A drone's body shell is made in two halves, each 1 mm thick, that meet at a level seam with a 0.6 mm gap filled with sealant. Please design the piece that backs this seam from inside, holds the edges flush and carries the joint between them.

Measure from the body's vertical axis and the seam plane. Midway between two arms the shell's outside has a radius of 240 mm. The arms' stubs lie 30° to either side. At the seam a stub's half width shrinks from 61 mm at 228 mm from the axis to 33.5 at 276 and 29 at 308, and a 16 mm blend joins it to the body. Beyond about 310 mm along a stub, a metal tube backs the seam instead. It is 54.6 mm in diameter and starts at about 217, but further in than 310 the shell stands clear of it.

It sees rain, sun and handling, but no flight loads. There are six in each aircraft, 900 a year.

The piece has to follow a double curve, round the body and out along the stubs, and a flat strip would not lie against it. At 900 a year a mould pays, and ASA stands weather.

I take the shell's inner face, leave 0.2 mm for adhesive and make the strip 1.2 mm thick behind that. It is 16 mm tall and centred on the seam, so each half gets a lap of 7.7 mm beside the gap. That is ample for a joint which only keeps two thin edges in line.

It spans 232 mm, which brings both ends well onto the stubs' flanks, about 285 mm from the axis along each stub. The metal tubes take over at about 310, so some 25 mm of seam at each end has no backing, and only the sealant joins the halves there. One strip covers the rest of the stretch between two arms, and all six are alike.

Those bare ends miss the brief. A longer strip is no cure, since it would run into the tube at about 300. At the seam the shell's inner face stands about 3.4 mm off the tube at 285 and 0.6 at 310, so a thick bead of elastic polyurethane adhesive must go on the tube there before the halves close. It then ties both edges to the tube.

The shape is symmetrical about its middle and has no ribs or hooks. It comes out of the mould straight along the radius through its middle.

The part in CadQuery (millimetres):

```python
"""Seam strip. It laps both skins from one stub to the next; further out the metal tubes do. The origin lies on the body's axis, 424 below the seam plane."""

import math
import cadquery as cq


def sin(angle):
    return math.sin(math.radians(angle))


def cos(angle):
    return math.cos(math.radians(angle))


def tan(angle):
    return math.tan(math.radians(angle))


DIHEDRAL = 5
ARM_Z = 397  # where the six arm axes meet
SKIN = 1
STRIP_T, STRIP_W, STRIP_SPAN = 1.2, 16, 232  # the lap behind the seam
BELLY_Z, SEAM_Z, RIM_Z = 358, 424, 490
HULL = [(203, BELLY_Z), (224, 371), (236, 397), (240, SEAM_Z), (237, 449), (226, 473), (208, RIM_Z)]  # radius, height
STUB_START, STUB_STEP, STUB_END, STUB_R = 180, 16, 339.5, 28.5
BLISTER = [(80, 53, 45), (74, 52, 44), (68, 51, 43), (61, 49.5, 42.5), (52, 47, 41), (41.5, 43.5, 37.5), (33.5, 35.5, 30.5), (30.5, 32, 29), (29, 29, 29)]  # half width, depth, height
STUB = [(*row, SEAM_Z) for row in BLISTER] + [(STUB_R, *[STUB_R / cos(DIHEDRAL)] * 2, ARM_Z + (STUB_START + k * STUB_STEP) * tan(DIHEDRAL)) for k in range(9, 14)]
STUB_BLEND = 16
BOND = 0.2


def inset_curve(points, inset, count=12):
    """Points on a smooth curve that lies inset to the left of the one through points."""
    curve = cq.Edge.makeSpline([cq.Vector(*p) for p in points])
    line = []
    for k in range(count + 1):
        p, t = curve.positionAt(k / count), curve.tangentAt(k / count)
        line.append((p.x - t.y * inset, p.y + t.x * inset))
    return line


def barrel_section(points, inset):
    """Half the section of a bulging body with flat ends."""
    line = inset_curve(points, inset)
    low, high = (line[0][0], points[0][1] + inset), (line[-1][0], points[-1][1] - inset)
    return (
        cq.Workplane("XZ")
        .spline([low, *line[1:-1], high])
        .lineTo(0, high[1])
        .lineTo(0, low[1])
        .close()
    )


def hull_sector(inset):
    """A sixth of the hull with its stub along x: the outside, or inset from it."""
    hull = barrel_section(HULL, inset).revolve(60, (0, 0), (0, 1)).rotate((0, 0, 0), (0, 0, 1), -30)
    sections = []
    for k, (*sizes, middle) in enumerate(STUB):
        before, after = STUB[max(k - 1, 0)], STUB[min(k + 1, len(STUB) - 1)]
        wide, deep, high = (v - inset * math.hypot(1, (b - a) / 2 / STUB_STEP) for v, a, b in zip(sizes, before, after))
        plane = cq.Plane(origin=(STUB_START + k * STUB_STEP, 0, middle), xDir=(0, 0, -1), normal=(1, 0, 0))
        outline = [((deep if cos(a) > 0 else high) * cos(a), wide * sin(a)) for a in range(0, 360, 15)]
        sections.append(cq.Workplane(plane).spline(outline, periodic=True, makeWire=True).val())
    return (
        hull.union(cq.Workplane(obj=cq.Solid.makeLoft(sections)))
        .edges()
        .filter(lambda e: all(210 < p.x < 241 and abs(p.y) < 80 for p in e.positions([0, 0.3, 0.5, 1])))
        .fillet(STUB_BLEND + inset)
    )


def strip_sector(depth):
    """The hull at a depth behind the strip's bonded face; x points midway between two stubs."""
    return hull_sector(SKIN + BOND + depth).rotate((0, 0, 0), (0, 0, 1), -30)


outside, inside = strip_sector(0), strip_sector(STRIP_T)
strip = (
    cq.Workplane("XY", origin=(0, -STRIP_SPAN / 2, SEAM_Z))
    .box(STUB_END, STRIP_SPAN / 2, STRIP_W, centered=(False, False, True))
    .intersect(outside)
    .cut(inside)
    .mirror("XZ", (0, 0, 0), union=True)
)

result = strip
```
